- Fills one flow gap of a brazed plate cooler: stirs the oil or coolant, adds surface, and keeps the two plates from being pushed apart.
- Gap height: 2.7 mm between flat faces of clad aluminium sheet, which brings the braze metal.
- Flat floor, centred on the cooler: 73 mm along the flow, between raised port collars, and 62.2 mm across, between the bends of the plate's rim.
- Flow runs lengthwise from one end to the other.
- Pressure in the gap: 6 bar in service, 10 at proof. Brazed near 600 °C, then used at -40 to 150 °C.
- Twelve per cooler, 1,200,000 a year, laid in without any fitting.

A plain rectangle with no port holes can be folded from strip and simply cut to length, which suits 1.2 million a year. It measures 72 x 61.1 mm, so it drops in with about half a millimetre to spare on each side.

The strip is 3003-H14, 0.3 mm thick and unclad, since the plates carry the braze. Its walls stand at 3.2 mm pitch, joined by flat crests alternately at top and bottom, and the height is exactly the 2.7 mm gap so that both crests braze.

Every 6 mm along the flow the pattern steps sideways by half a pitch. Each step starts a fresh boundary layer, where a straight channel would let a slow film build up.

The walls are also ties. At 10 bar each carries 1 MPa x 3.2 / 0.3 = 11 MPa, well under the roughly 40 MPa at which annealed 3003 yields.

CAD program (CadQuery, mm):

```python
"""Turbulator."""

import cadquery as cq

PLATE_T = 0.8
PLATE_PITCH = 3.5
GAP = PLATE_PITCH - PLATE_T
FIN_T, FIN_PITCH, FIN_WALLS, FIN_L, FIN_STRIP = 0.3, 3.2, 20, 72, 6
FIN_W = (FIN_WALLS - 1) * FIN_PITCH + FIN_T

# A plain length of offset strip fin between the collars; it ties each plate to the next
profile = (
    cq.Sketch()
    .push([(k * FIN_PITCH, 0) for k in range(-1, FIN_WALLS)])
    .rect(FIN_T, GAP)
    .reset()
    .push([((k + 0.5) * FIN_PITCH, (-1) ** k * (GAP - FIN_T) / 2) for k in range(-1, FIN_WALLS - 1)])
    .rect(FIN_PITCH + FIN_T, FIN_T)
    .reset()
    .clean()
)
strip = cq.Workplane("XZ").placeSketch(profile).extrude(-FIN_STRIP)

fin = cq.Workplane()
for k in range(FIN_L // FIN_STRIP):
    fin = fin.union(
        strip.translate(((k % 2 * FIN_PITCH + FIN_T - FIN_W) / 2, k * FIN_STRIP - FIN_L / 2, GAP / 2))
    )
fin = fin.intersect(cq.Workplane().box(FIN_W, FIN_L, GAP, centered=(True, True, False)))

result = fin
```
